- Closes the service opening in a robot arm's cast elbow, through which the joint's screws are reached.
- Datum: the joint's axis, where it meets the elbow's flat side face.
- That face is round, with a 50 mm radius, and bulges toward the forearm: three 10 mm radii centred 46, 47.5 and 46 mm along the forearm, at -22, 0 and +22 mm across.
- The opening is 70 mm across, centred on the axis. The motor's 3 mm lead bows out through it, to 0.5 mm beyond the face.
- Three M3 threads, 6 mm deep, lie on an 80 mm circle at 30°, 150° and 270° from the crosswise direction; the forearm points to 90°.
- It travels with the arm, so every gram counts a little. Cables and motor inside need cover from dust and drips, not from pressure.
- One per arm, 20 a year. It should come off with one key.

The outline simply follows the casting's face. The casting's rim isn't machined and can be off by a millimetre or so, so a step of that size may show at the joint. At 20 a year I have it sintered from PA12 and painted; a mould would never pay, and nylon keeps the moving mass low.

The lid is 5 mm thick with a 4 mm radius round its outer edge. Over the opening, a recess of 68 mm, 3 mm deep, thins it to a 2 mm skin and clears the motor's lead by 2.5 mm. Outside that circle the full thickness lies flat on the casting and carries the screws.

Three M3 countersunk screws sit 0.2 mm below the surface, so nothing catches a sleeve or a tube. A 10 mm screw passes the lid and holds in about 5 mm of the 6 mm thread. The face has no gasket groove, since only dust and drips have to be kept out.

The model, in build123d:

```python
"""Elbow cover.

The origin lies on the joint's axis, 56 mm inside the elbow from the brief's datum.
x runs along that axis, y across and z along the forearm; the lid stands out toward -x.
"""

import math
from build123d import *

HUB = 100
ELBOW_BACK = -56
COVER = 5
X = Vector(1, 0, 0)
CUT = Mode.SUBTRACT
CLEAR = {2: 2.4, 2.5: 2.9, 3: 3.4, 4: 4.5, 5: 5.5, 6: 6.6, 8: 9}


def polar(r, angle, about=(0, 0)):
    return (about[0] + r * math.cos(math.radians(angle)), about[1] + r * math.sin(math.radians(angle)))


def ring(pcd, count, start=0, about=(0, 0)):
    return [polar(pcd / 2, start + 360 * k / count, about) for k in range(count)]


def on_x(x, points):
    return [(x, y, z) for y, z in points]


def hull(*circles):
    """The outline that a belt would take round circles (x, y, r), listed anticlockwise; r = 0 is a corner."""
    lines = []
    for (x0, y0, r0), (x1, y1, r1) in zip(circles, circles[1:] + circles[:1]):
        normal = math.degrees(math.atan2(y1 - y0, x1 - x0) - math.acos((r0 - r1) / math.hypot(x1 - x0, y1 - y0)))
        lines.append((polar(r0, normal, (x0, y0)), polar(r1, normal, (x1, y1)), normal))
    with BuildSketch() as s:
        with BuildLine():
            for (x, y, r), before, after in zip(circles, lines[-1:] + lines[:-1], lines):
                if r:
                    ThreePointArc(before[1], polar(r, before[2] + (after[2] - before[2]) % 360 / 2, (x, y)), after[0])
                Line(after[0], after[1])
        make_face()
    return s.sketch


def disc(d, at=(0, 0)):
    with BuildSketch() as s, Locations(at):
        Circle(d / 2)
    return s.sketch


def slab(sketch, levels, plane=Plane.XY, mode=Mode.ADD):
    """A sketch extruded between two levels along the plane's normal."""
    return extrude(plane.offset(min(levels)) * sketch, abs(levels[1] - levels[0]), dir=plane.z_dir, mode=mode)


def rods(d, points, way, length, mode=Mode.ADD):
    add([Solid.make_cylinder(d / 2, length, Plane(p, z_dir=way)) for p in points], mode=mode)


def drill(d, points, way, depth):
    rods(d, points, way, depth, CUT)


def countersink(m, points, way, depth, sunk=0.0):
    """For ISO 10642 heads, which lie `sunk` below the face."""
    drill(CLEAR[m], points, way, depth)
    r = 1.12 * m + sunk
    add([Solid.make_cone(r + 1, 1, r, Plane(Vector(p) - way, z_dir=way)) for p in points], mode=CUT)


def cover(sketch, face, way, screws, hollow=None):
    """A round-edged lid on the link face x = `face`, standing out toward `way`."""
    top = face + way * COVER
    lid = slab(sketch, (face, top), Plane.YZ, Mode.PRIVATE)
    add(lid.solid().fillet(COVER - 1, lid.faces().sort_by(Axis.X)[0 if way < 0 else -1].edges()))
    if hollow:
        slab(hollow, (face, top - way * 2), Plane.YZ, CUT)
    countersink(3, on_x(top, screws), -way * X, COVER, 0.2)


ELBOW_COVER_SCREWS = ring(80, 3, 30)
ELBOW_MOUTH = 70


def elbow_outline():
    return hull((0, 0, HUB / 2), (22, 46, 10), (0, 47.5, 10), (-22, 46, 10))


with BuildPart() as p:
    cover(elbow_outline(), ELBOW_BACK, -1, ELBOW_COVER_SCREWS, disc(ELBOW_MOUTH - 2))

result = p.part
```
